- Leads eight wires out of a motor's rear cap, seals the opening and takes a 30 N pull on the bundle.
- Datum: the motor's axis, and the stator's end face that closes the opening on one side.
- Opening: 10.7 high from that face to the cap's floor. It is 20 wide through the outer wall, which lies 27.2 to 28.2 from the axis at the stator's face, and 23 wide inside the wall. Its sides and the wall's inner face lean 3°, narrowing toward the floor.
- Free room inside begins 25.7 from the axis. Outside, only the wires may reach beyond 38.
- Wires: 1.55 across, in a row at 2.2 pitch, 6.8 from the stator's face. They must not rub on the cast edge.
- Warm, dusty air. 50,000 a year.

Sealing against two rigid faces calls for something soft, so this is EPDM, pressed in a mould that opens along the wires.

The body is 0.6 too high at each end. Stator and cap squeeze it as they close, which seals the opening without glue.

The holes are 1.3 for wires of 1.55, so the rubber grips each wire over about 8 mm. Whether that holds 30 N needs a pull test. The grommet itself is held by its inner lip, which stands 1.5 wider than the neck on both sides and catches behind the wall. That shoulder is about 2 × 1.5 × 10.7 = 32 mm², so 30 N presses on it with about 1 MPa. That is much for soft rubber, and the lean leaves the lip only 1.4 thick at the stator and 0.8 at the cap's floor, so the pull test must also show that the lip stays behind the wall.

An outer lip, 1.5 thick, covers the joint. A flat sleeve, 4 thick, carries the wires on to 34 from the axis, clear of the cast edge. Cones at the sleeve's mouth ease threading.

The model, in CadQuery:

```python
"""Grommet. At its free height, so that it stands into the stack and the cap that squeeze it."""

from math import radians, tan
import cadquery as cq

SQUARE, LENGTH = 56.4, 54
FRONT, STACK = 8, 33.5
REAR = LENGTH - FRONT - STACK
AXIS_H = SQUARE / 2
INNER_DRAFT = 3
STOCK = 0.4
CAP_FLOOR = 1.8
LEADS = 8
PAD_PITCH = 2.2
GROMMET_IN, GROMMET_OUT, GROMMET_NECK, GROMMET_LIP, REBATE = 25.8, 34, 20, 1.5, 27.2
GROMMET_H, GROMMET_W = REAR - CAP_FLOOR, GROMMET_NECK + 2 * GROMMET_LIP
GROMMET_SQUEEZE = 0.6  # at each end; the cap is centred in the stator's bore before the rubber bears
GRIP_D, GRIP_MOUTH, GRIP_H, SLEEVE_T = 1.3, 1.8, 6.8, 4  # the holes squeeze the leads, and keep them off the coil


def lead_notch(inner, outer, bottom, top):
    """The gap in the rear cap's wall, with a square rebate inside that takes a pull on the leads."""
    flare = 2 * (-STOCK - bottom) * tan(radians(INNER_DRAFT))  # the nominal size is at -STOCK
    base = cq.Workplane("XY", origin=(0, 0, bottom))
    rebate = base.rect(2 * REBATE + flare, GROMMET_W + flare).extrude(top - bottom, taper=INNER_DRAFT)
    neck = base.rect(2 * (AXIS_H + GROMMET_LIP) + flare, GROMMET_NECK + flare).extrude(
        top - bottom, taper=INNER_DRAFT
    )
    wall = cq.Workplane("YZ", origin=(inner, 0, 0)).rect(4 * GROMMET_W, 4 * GROMMET_W).extrude(outer - inner)
    return rebate.union(neck).intersect(wall)


# outer lip
outer_lip = (
    cq.Workplane("YZ", origin=(AXIS_H, 0, GROMMET_H / 2))
    .rect(GROMMET_W, GROMMET_H + 2 * GROMMET_SQUEEZE)
    .extrude(GROMMET_LIP)
)

# sleeve
sleeve = (
    cq.Workplane("YZ", origin=(AXIS_H, 0, GRIP_H))
    .slot2D(GROMMET_NECK, SLEEVE_T)
    .extrude(GROMMET_OUT - AXIS_H)
)

grommet = (
    lead_notch(GROMMET_IN, AXIS_H, -GROMMET_SQUEEZE, GROMMET_H + GROMMET_SQUEEZE)  # inner lip and neck
    .union(outer_lip)
    .union(sleeve)
    .copyWorkplane(cq.Workplane("YZ", origin=(GROMMET_OUT, 0, GRIP_H)))
    .rarray(PAD_PITCH, 1, LEADS, 1)
    .cskHole(GRIP_D, GRIP_MOUTH, 60)
)

result = grommet
```
